Please design the shaft that carries a swivelling syringe tower and lets its cables through. Datum: the tower's axis, with z up from the drive pulley's mating face, mm.

- Pulley, below: 25 pilot bore, 2 deep; holes for M2.5 screws at radius 10.25, at 90, 210 and 330°; a 2 mm dowel at 30° on the same radius.
- Bearings, 25 bore, 7 wide: at z 4 to 11 and 29 to 36. The upper one's inner ring is 28.8 outside. The lower one must slide, as a 40 N spring under it preloads the pair.
- Neck of the tower, above: it rests at z 48.5, with a 24 bore 20 deep. Two M5 set screws press at z 54.5 and 62.5, from 98°.
- Between upper bearing and neck it passes a 32 hole.
- Two 5 mm cables run up the middle. A fixed duct, within radius 7, enters the lower 6.5.

Loads: 1.4 N m of torque, and 20 N at 100 from the axis. Solvent vapour is present. Yearly need: 800.

The cables and the fixed duct set the 16 mm bore, and the bearings set the outside. That leaves a 4.5 mm wall, with room for the M2.5 threads and the dowel in its middle. Strength is no concern: 2 N m of bending gives about 1.6 MPa between the bearings.

It is turned from 303 stainless, which cuts freely and needs no plating on its fits. Only the upper bearing's seat is tight, at 25.01 mm. The rest of the journal is 24.98 mm, so that bearing slides up to its seat and the lower one stays free for the spring.

The shoulder is 28.5 mm across: it bears on the inner ring only and clears the 32 mm hole.

The spigot for the neck is 23.97 mm across and 19 mm long. A flat 11 mm from the axis takes the set screws, so they also fix the tower's angle, and their marks can't jam the neck. It leaves 3 mm of wall.

CAD program (FreeCAD, mm):

```python
"""Spindle. The pulley's mating face, the brief's datum, lies at z = 17.5 here."""

import math
import FreeCAD as App
import Part
from FreeCAD import Vector


def polar(radius, angle, about=(0, 0)):
    return (about[0] + radius * math.cos(math.radians(angle)), about[1] + radius * math.sin(math.radians(angle)))


TOWER_HEADING = -82
BEARING_6805 = (25, 37, 7, 28.8)
TOWER_BEARINGS_Z = (21.5, 46.5)
SPINDLE_BORE, SPINDLE_SHOULDER_D, SPIGOT_D, SPIGOT_Z, SPIGOT_TOP, SPIGOT_FLAT = 16, 28.5, 24, 66, 85, 11
TIGHT, SLIDING = 0.01, 0.02  # k5 under the upper bearing; g6 under the lower one, which the spring holds
FIT, PRESS, LEAD_IN = 0.03, 0.02, 0.4  # taken off a spigot; a reamer's size under or over a ground pin; chamfer of a bore
PULLEY_Z = 10.5
PULLEY_W = 7
PULLEY_PILOT = 25
PULLEY_SCREW_R = (SPINDLE_BORE + PULLEY_PILOT) / 4
PULLEY_SCREWS = [polar(PULLEY_SCREW_R, a) for a in (90, 210, 330)]
PULLEY_DOWEL = polar(PULLEY_SCREW_R, 30)
PITCH = {2: 0.4, 2.5: 0.45, 3: 0.5, 4: 0.7, 5: 0.8, 6: 1, 12: 1}


def holes(shape, z, points, d, depth):
    """Round holes that run up from height z."""
    return shape.cut([Part.makeCylinder(d / 2, depth, Vector(x, y, z)) for x, y in points])


def tapped(shape, z, points, d, depth):
    """Blind threads, with the tap drill three pitches deeper."""
    shape = holes(shape, z, points, d, depth)
    return holes(shape, z, points, round(d - PITCH[d], 1), depth + 3 * PITCH[d])


def turned(profile):
    """A profile of (radius, height) revolved about the z axis."""
    points = [Vector(r, 0, z) for r, z in profile]
    face = Part.Face(Part.makePolygon(points + points[:1]))
    return Part.makeSolid(face.revolve(Vector(0, 0, 0), Vector(0, 0, 1), 360).Shells[0])


PULLEY_TOP = PULLEY_Z + PULLEY_W
SPIGOT_R = (SPIGOT_D - FIT) / 2
SPINDLE_SEAT_R = (BEARING_6805[0] + TIGHT) / 2
SPINDLE_SHOULDER_Z, FLAT_Z, PULLEY_THREAD, PULLEY_DOWEL_HOLE = TOWER_BEARINGS_Z[1] + BEARING_6805[2], SPIGOT_Z + 2, 7, 5
SLIDING_R = (BEARING_6805[0] - SLIDING) / 2
SPINDLE_FOOT = [(SLIDING_R - 0.5, PULLEY_TOP), (SLIDING_R, PULLEY_TOP + 0.5), (SLIDING_R, TOWER_BEARINGS_Z[1] - 1), (SPINDLE_SEAT_R, TOWER_BEARINGS_Z[1] - 0.5),
                (SPINDLE_SEAT_R, SPINDLE_SHOULDER_Z), (SPINDLE_SHOULDER_D / 2, SPINDLE_SHOULDER_Z)]
SPINDLE_HEAD = [(SPINDLE_SHOULDER_D / 2, SPIGOT_Z), (SPIGOT_R, SPIGOT_Z), (SPIGOT_R, SPIGOT_TOP - 1), (SPIGOT_R - 1, SPIGOT_TOP)]
BORE_R = SPINDLE_BORE / 2
BORE = [(BORE_R + LEAD_IN, SPIGOT_TOP), (BORE_R, SPIGOT_TOP - LEAD_IN), (BORE_R, PULLEY_TOP + LEAD_IN), (BORE_R + LEAD_IN, PULLEY_TOP)]

spindle = turned([*SPINDLE_FOOT, *SPINDLE_HEAD, *BORE])
flat = Part.makeBox(SPIGOT_D - SPIGOT_FLAT, 16, SPIGOT_TOP - FLAT_Z, Vector(-SPIGOT_D, -8, FLAT_Z))
flat.rotate(Vector(0, 0, 0), Vector(0, 0, 1), TOWER_HEADING)
spindle = spindle.cut(flat)
spindle = tapped(spindle, PULLEY_TOP, PULLEY_SCREWS, 2.5, PULLEY_THREAD)
spindle = holes(spindle, PULLEY_TOP, [PULLEY_DOWEL], 2 - PRESS, PULLEY_DOWEL_HOLE)

result = spindle
Part.show(result)
```
